Where a robot's sleeved cable trunk, 32 mm across, begins and ends a stretch that twists 180° each way, a steel saddle holds it to a flat seat, and something soft must grip it there without cutting it. The saddle is bent from 2 mm sheet, 40 mm long, and leaves a space 44 mm wide and 43 mm high with the trunk in the middle; the trunk is already plugged in at both ends, so nothing can be threaded over it. Each robot has two such saddles, and 3,000 robots a year are built, to work in oil mist.

The trunk cannot be threaded through, so the liner is split along the trunk's axis into two equal shells, and one mould makes both.

Together they are 44 mm high in a 43 mm space. The saddle squeezes them by 1 mm as it is screwed down, and that grips the sleeve against the twist. The rubber is 6 mm thick at its thinnest under the middle of the saddle.

The trunk also bends as it leaves the clamp, and the edge of a 2 mm sheet would saw into it. The shells therefore stand 12 mm past the steel at each end, and their bore opens there from 16 to nearly 20 mm radius in a smooth curve.

These ends are 52 mm wide, 2 mm more than the saddle's outside on each side, so the shells cannot creep out along the trunk.

Nitrile rubber stands the oil, and at 12,000 a year a press mould pays.

The part in CadQuery (millimetres):

```python
"""Trunk liner. One shell, above the bundle's axis; its ears keep it in the saddle."""

import cadquery as cq

CLAMP_LONG = 40
CLAMP_T = 2
TRUNK_D = 32
LINER_WALL = 6
LINER_LONG = 64


def liner_bore():
    r, end = TRUNK_D / 2, LINER_LONG / 2 + 1
    waist = CLAMP_LONG / 2
    profile = (
        cq.Sketch()
        .polygon([(-end, 0), (end, 0), (end, r + 4), (waist, r), (-waist, r), (-end, r + 4), (-end, 0)])
        .vertices(">>Y[1]")
        .fillet(60)
    )
    return cq.Workplane("XY").placeSketch(profile).revolve(360, (0, 0, 0), (1, 0, 0))


half, ear = TRUNK_D / 2 + LINER_WALL, CLAMP_LONG / 2
ear_long = LINER_LONG / 2 - ear
ear_mid = ear + ear_long / 2

shell = (
    cq.Workplane("XY")
    .box(2 * ear, 2 * half, half, centered=(True, True, False))
    .edges("|X and >Z")
    .fillet(CLAMP_T)
)
ears = (
    cq.Workplane("XY")
    .pushPoints([(-ear_mid, 0), (ear_mid, 0)])
    .rect(ear_long, 2 * (half + 4))
    .extrude(half)
    .edges("|Z")
    .fillet(2)
)

result = shell.union(ears).cut(liner_bore())
```
